Under each lid of a pool robot, unfiltered water must not slip past the filter basket. The seal travels with the lid and meets the basket when the lid shuts.

Datum: robot centre at floor level, mm. All surfaces follow the crown z = 256 − x²/820 − y²/384. The lid's underside lies 5 below it; the basket's rim and the filter frame's land lie 8.5 below it. The rim is 2.4 wide. Its centre line, mirrored in x, runs through (133.1, 71), (154.4, 85.5), (155, 121), (133, 146) and (60, 160). The land closes the loop along y = 71, from y = 67 to 74.

Suction is 0.02 bar. The lid turns on a hinge along x at y = 61, z = 238, and latches at y = 167. It is shut by hand, so keep the closing force near 20 N. The lid is opened after every clean, in chlorine and up to 35 °C. Two per robot, 40,000 a year.

The gap between lid and rim is 3.5 mm all round. A section 5 mm thick is squeezed by 30 %, which takes up small errors in the rim's height. It is 5 mm wide on a 2.4 mm rim, so the lid may shut 1.3 mm to either side and still seal.

The loop is about 720 mm long, and about 24 cm² of it bears on the rim and the land: 1,100 mm² and 1,330 mm² in plan. The lid turns on its hinge, so levers count. With the crown's slope allowed for, they average 116 mm for the rim and 14 mm for the land; a hand pressing down over the latch has 106 mm. Closing with 20 N allows only 20 × 106 / (1,100 × 116 + 1,330 × 14) = 0.0145 N/mm², so it must be a soft closed-cell foam; solid rubber would be far too stiff. The force is to be tested.

It is blown in a shut mould as one loop. That leaves no joint to leak, and gives both faces the lid's curve, so the seal lies flat for gluing. Corners are rounded, 4 mm inside and 9 mm outside.

The part in CadQuery (millimetres):

```python
"""Lid seal. A loop of closed-cell foam under the lid. It bears on the basket's rim and the filter frame all round, and holds the basket down."""

import math
import cadquery as cq

WALL = 2.5
DOME_TOP, DOME_RX, DOME_RY = 256, 410, 192  # one crown runs over bridge, handles and lids
BACK_Y = 67
RIM = [(133, BACK_Y), (133.1, 71), (154.4, 85.5), (155, 121), (133, 146), (60, 160)]  # plan of the basket's rim; the seal follows it from the second point on
GASKET_W = 5
GASKET_T = 5


def both(half):
    """Points mirrored about their first coordinate."""
    return [*half, *((-p[0], *p[1:]) for p in reversed(half) if p[0])]


def block(start, end, points, by, radius):
    """An outline moved outward, drawn upward from start to end, with rounded corners."""
    return (
        cq.Workplane("XY", origin=(0, 0, start))
        .polyline(points)
        .close()
        .offset2D(by, "intersection")
        .extrude(end - start)
        .edges("|Z")
        .fillet(radius)
    )


def under_dome(depth=0.0):
    """All that lies so far under the crown, in a sector that spans the seal."""
    reach = 300
    top, rx, ry = DOME_TOP - depth, DOME_RX - depth, DOME_RY - depth
    foot = top - reach**2 / (2 * rx)
    bowl = (
        cq.Workplane("XZ")
        .moveTo(0, top)
        .bezier([(0, top), (reach / 2, top), (reach, foot)])
        .lineTo(0, foot)
        .close()
        .revolve(140, (0, 0, 0), (0, 1, 0))
        .rotate((0, 0, 0), (0, 0, 1), 20)
    )
    # a round paraboloid, squeezed in y to the crown's tighter radius
    squeeze = cq.Matrix([[1, 0, 0, 0], [0, math.sqrt(ry / rx), 0, 0], [0, 0, 1, 0]])
    return cq.Workplane(obj=bowl.val().transformGeometry(squeeze))


seal = (
    block(150, 250, both(RIM[1:]), GASKET_W / 2, 4 + GASKET_W)
    .cut(block(150, 250, both(RIM[1:]), -GASKET_W / 2, 4))
    .intersect(under_dome(2 * WALL))
    .cut(under_dome(2 * WALL + GASKET_T))
)

result = seal
```
